- The job: hold a blind drive on the wall, let it slide down to tighten its chain loop, and release it by hand.
- Datum: the drive's foot and centre line in mid position, x to the right as seen from behind; depths forward from its back plane.
- Rails on the drive: x ±15.1 to ±17.1, 1.6 deep, 22 long from y 66 and y 107. In front of them is a 2.4 gap.
- The rails stand on a spine, x ±15.1 and y 63 to 132, which ends at the back plane. Stops at y 129 to 131, 4 deep and out to x ±17.2, land on the upper hooks if the drive slides too far down.
- The drive's side walls, x ±19.7 to ±21.5, end 2.5 in front of the back plane.
- Rack on the drive, 4 deep: eight saw teeth at 2 pitch, square upper flanks at y 16 to 30, tips at x 11.8, roots at x 13.
- Travel: 6 up and down in use; lifts off upward.
- Chain pull: 44 N up, 9.7 to either side of the centre line, 27.8 forward; 93 N at a stall.
- Wall: two 3.5 countersunk screws, or 1 mm tape.
- No more than 5 between drive and wall. V-0 plastic, -20 to 55 °C.
- 100,000 a year.

One ABS moulding does all of it, with no spring or metal clip. The plate is 2.4 thick and 84 tall, with countersunk holes 64 apart.

Four hooks, 14 long, overlap the rails' front by about 1.8. A window in the plate behind each lip lets the core form it, so the mould is a straight pull without slides. The windows weaken the hooks' roots, so side walls 1.6 thick and 2.9 high tie them back to the plate. The rack lies up to 22 off the chain's line, so a stall pushes the hooks sideways with 93 x 22 / 41 = 50 N.

The pawl is a leg 3 thick, its upper tooth 23 below the plate. Clearing a tooth bends it 1.05, a strain of 1.5 x 3 x 1.05 / 23² = 0.9%, which ABS stands. The chain loads it end-on and bends it into the rack. A tab at the side frees it.

A moulded arrow shows which way is up.

The part in FreeCAD (millimetres):

```python
"""Wall bracket. X and Y are measured from the datum; Z runs from the drive's front face toward the wall, and the drive's back plane is at Z 37.5."""

import FreeCAD as App
import Part
from FreeCAD import Vector
import math

SIDES = (-1, 1)
WIDTH = 43
DEPTH = 37.5
RADIUS = WIDTH / 2
DRAFT, RIB_DRAFT, SHUT_DRAFT = 0.6, 1, 3.5  # skins, ribs, and faces where steel shuts on steel
SLIDE_IN = 1
PLAY = 0.2  # between moulded faces that slide
GRIP_DEPTH = 0.4
BACK_T, BACK_OUT = 1.6, 33.5
SPINE_HALF = 15.1
TRACKS = (66, 107)
TRACK_L = 22
TRACK_OUT = 17.1
BRACKET_HALF, BRACKET_FROM, BRACKET_TO, BRACKET_T = 19.2, 47, 131, 2.4
BRACKET_IN, HOOK_FRONT, HOOK_BACK = DEPTH + PLAY, BACK_OUT + 0.3, DEPTH - BACK_T - PLAY
BRACKET_OUT = BRACKET_IN + BRACKET_T
TAKE_UP, OVERRUN, HOOK_L, HOOK_CHAMFER = 6, 0.5, 14, 0.7  # the ratchet sets the body so far above or below its middle place
HOOKS = [start + TRACK_L - TAKE_UP - OVERRUN - HOOK_L for start in TRACKS]
WINDOW_OUT, HOOK_TIE = TRACK_OUT + 0.5, 5  # outer edge of the hooks' windows; the side walls run on so far past the outer hooks
RATCHET_PITCH = 2
RATCHET_DEPTH = 1.2
RATCHET_LAND = 0.3
RATCHET_PLAY = 0.15
RACK_ROOT = 13
PAWL_AT, PAWL_TEETH, PAWL_T, PAWL_RIB, PAWL_TAB, PAWL_TAB_W = 22, 2, 3, 8.5, 24.5, 12
PAWL_OUT = RACK_ROOT - RATCHET_DEPTH - PLAY
WALL_MIDDLE, WALL_PITCH, WALL_HOLE, WALL_SINK = (BRACKET_FROM + BRACKET_TO) / 2, 64, 3.8, 7.2  # for 3.5 countersunk wood screws
WALL_HOLES = [WALL_MIDDLE + side * WALL_PITCH / 2 for side in SIDES]
UP_ARROW = 12
INNER_CORNER = 0.002  # least radius of an inward corner; it grows with the draft


def section(corners, z, inset, corner):
    """A counterclockwise outline at one depth, drawn in by the inset, with its outward corners rounded."""
    runs = []
    for (x0, y0), (x1, y1), (x2, y2) in zip(corners[-1:] + corners[:-1], corners, corners[1:] + corners[:1]):
        before = Vector(y1 - y0, x0 - x1, 0).normalize()
        after = Vector(y2 - y1, x1 - x2, 0).normalize()
        mitre = (before + after) * (1 / (1 + before.dot(after)))
        turn = 1 if before.cross(after).z > 0 else -1
        radius = corner if turn > 0 else INNER_CORNER
        if radius:
            centre = Vector(x1, y1, z) - mitre * (turn * radius)
            reach = turn * radius - inset
            middle = (before + after).normalize()
            runs.append([centre + before * reach, centre + middle * reach, centre + after * reach])
        else:
            runs.append([Vector(x1, y1, z) - mitre * inset])
    edges = []
    for run, following in zip(runs, runs[1:] + runs[:1]):
        if len(run) == 3:
            edges.append(Part.Arc(*run).toShape())
        edges.append(Part.LineSegment(run[-1], following[0]).toShape())
    return Part.Wire(edges)


def tapered(corners, start, end, draft, corner=0):
    """An outline extruded from one depth to another, narrowing on the way."""
    inset = abs(end - start) * math.tan(math.radians(draft))
    return Part.makeLoft([section(corners, start, 0, corner), section(corners, end, inset, corner)], True, True)


def patch(x0, x1, y0, y1):
    x0, x1 = min(x0, x1), max(x0, x1)
    return [(x0, y0), (x1, y0), (x1, y1), (x0, y1)]


def across(x0, x1, *corners):
    """A section of heights and depths that runs across between two values of X."""
    points = [Vector(min(x0, x1), y, z) for y, z in corners]
    return Part.Face(Part.makePolygon(points + points[:1])).extrude(Vector(abs(x1 - x0), 0, 0))


def lengthwise(y0, y1, *corners):
    """A section of widths and depths that runs up between two heights."""
    points = [Vector(x, y0, z) for x, z in corners]
    return Part.Face(Part.makePolygon(points + points[:1])).extrude(Vector(0, y1 - y0, 0))


def hook_window(side, start, end):
    return tapered(patch(side * (SPINE_HALF - 0.15), side * WINDOW_OUT, start - 0.3, start + HOOK_L + 0.3), BRACKET_OUT, end, SHUT_DRAFT)


def hook_core(side, start):
    """The window behind a lip of the bracket, and the lead-in at the lip's upper end."""
    end = start + HOOK_L + 0.1
    ramp = across(0, side * RADIUS, (end - 1.5 * SLIDE_IN, HOOK_BACK), (end, HOOK_BACK - HOOK_CHAMFER), (end, HOOK_BACK))
    return hook_window(side, start, HOOK_BACK).fuse(ramp.common(hook_window(side, start, HOOK_FRONT)))


def pawl_outline():
    """A leg that hangs from the plate. The chain's pull loads it end-on, beside its middle, and so bends it into the rack."""
    inner, tip, first = PAWL_OUT - PAWL_T, RACK_ROOT - RATCHET_PLAY, PAWL_AT + RATCHET_PLAY
    corners = [(PAWL_OUT, BRACKET_FROM + PAWL_RIB), (inner, BRACKET_FROM + PAWL_RIB), (inner, first)]
    for y in (first + k * RATCHET_PITCH for k in range(PAWL_TEETH)):
        corners += [(tip, y), (tip, y + RATCHET_LAND), (PAWL_OUT, y + RATCHET_PITCH - RATCHET_LAND), (PAWL_OUT, y + RATCHET_PITCH)]
    return corners[:-1]


def make_wall_bracket():
    """With the chain on its wheel, the body slides down into the hooks, and the pawl keeps the loop taut; a push on the tab frees it"""
    bracket = tapered(patch(-BRACKET_HALF - 0.1, BRACKET_HALF + 0.1, BRACKET_FROM, BRACKET_TO), BRACKET_OUT, BRACKET_IN, RIB_DRAFT, 3)

    # Two side walls tie the hooks to the plate past their windows; they end below the lips' chamfers, and clear the rails
    for side in SIDES:
        wall = patch(side * WINDOW_OUT, side * BRACKET_HALF, HOOKS[0] - HOOK_TIE, HOOKS[1] + HOOK_L + HOOK_TIE)
        bracket = bracket.fuse(tapered(wall, BRACKET_IN, HOOK_FRONT + SLIDE_IN, RIB_DRAFT))

    # Four hooks; their chamfered lips centre the spine as it comes between them
    for side in SIDES:
        for start in HOOKS:
            bracket = bracket.fuse(tapered(patch(side * TRACK_OUT, side * BRACKET_HALF, start, start + HOOK_L), BRACKET_IN, HOOK_FRONT, RIB_DRAFT))
            bracket = bracket.fuse(hook_window(side, start, HOOK_FRONT)).removeSplitter()
            bracket = bracket.cut(hook_core(side, start))
            bracket = bracket.cut(lengthwise(start - 1, start + HOOK_L + 1, (side * SPINE_HALF, HOOK_FRONT), (side * (SPINE_HALF + SLIDE_IN), HOOK_FRONT),
                                             (side * SPINE_HALF, HOOK_FRONT + SLIDE_IN)))

    # Pawl with its tab, which stands out at the left as seen from the room; on a bracket that is upside down, the pawl keeps the spine out of the hooks
    bracket = bracket.fuse(tapered(pawl_outline(), BRACKET_OUT, HOOK_FRONT, DRAFT))
    middle = PAWL_AT + RATCHET_PITCH
    tab = patch(PAWL_OUT - PAWL_T - 0.5, PAWL_TAB, middle - PAWL_TAB_W / 2, middle + PAWL_TAB_W / 2)
    bracket = bracket.fuse(tapered(tab, BRACKET_OUT, BRACKET_IN, RIB_DRAFT, 2)).removeSplitter()

    # Screw holes, and an arrow that points up
    for y in WALL_HOLES:
        bracket = bracket.cut(Part.makeCylinder(WALL_HOLE / 2, BRACKET_T + 2, Vector(0, y, BRACKET_IN - 1)))
        bracket = bracket.cut(Part.makeCone(WALL_SINK / 2, 0, WALL_SINK / 2, Vector(0, y, BRACKET_IN)))
    reach = UP_ARROW / math.sqrt(3)
    arrow = [(reach * math.cos(math.radians(a)), WALL_MIDDLE + reach * math.sin(math.radians(a))) for a in (90, 210, 330)]
    bracket = bracket.cut(tapered(arrow, BRACKET_IN, BRACKET_IN + GRIP_DEPTH, 30))
    return bracket.removeSplitter()


result = make_wall_bracket()
Part.show(result)
```
